We need a spacer that holds two flat plates 14 mm apart on a small quadcopter. Three stand upright between its decks and two lie across the camera cage, so 1,000 a year.

An M2×6 screw enters each end. The plates under the heads are 2 or 3 mm thick, so 3 to 4 mm of screw enters. Soft sleeves with 3.3 mm bores are stretched over some of the spacers and must grip them without tearing. One spacer also takes the pull of the battery plug through a cable tie.

The craft crashes often and every gram counts. Screws will be taken out and refitted during repairs.

Repeated screwing calls for metal threads, and low mass for aluminium. I choose 7075-T6, turned from drawn bar at its finished diameter, so that only the ends and the hole are cut.

The diameter is 3.5 mm. That stretches a 3.3 mm sleeve by 0.2 mm and leaves a 0.75 mm wall around the M2 thread. The length is the 14 mm gap itself.

A 1.6 mm core hole runs right through, so neither tap meets a blind bottom. Each end is threaded 5.5 mm deep, 1.5 mm more than the longest screw reaches, so a screw always clamps the plate before it runs out of thread. Both ends are alike, and the piece cannot be fitted the wrong way round. Chamfers of 0.2 mm help the soft sleeves over the ends. Black anodising finishes it.

The model, in CadQuery:

```python
"""Standoff."""

import cadquery as cq

BAY = 14                                   # clear height between the plates, and the length of all five standoffs
M2 = 2
M2_CORE = 1.6
POST_D, POST_THREAD, POST_EDGE = 3.5, 5.5, 0.2     # standard M2 round standoff

post = (
    cq.Workplane("XY")
    .circle(POST_D / 2)
    .extrude(BAY)
    .edges("%CIRCLE")
    .chamfer(POST_EDGE)
    .faces(">Z")
    .workplane()
    .hole(M2_CORE)
    .faces(">Z")
    .workplane()
    .hole(M2, POST_THREAD)
    .faces("<Z")
    .workplane()
    .hole(M2, POST_THREAD)
)

result = post
```
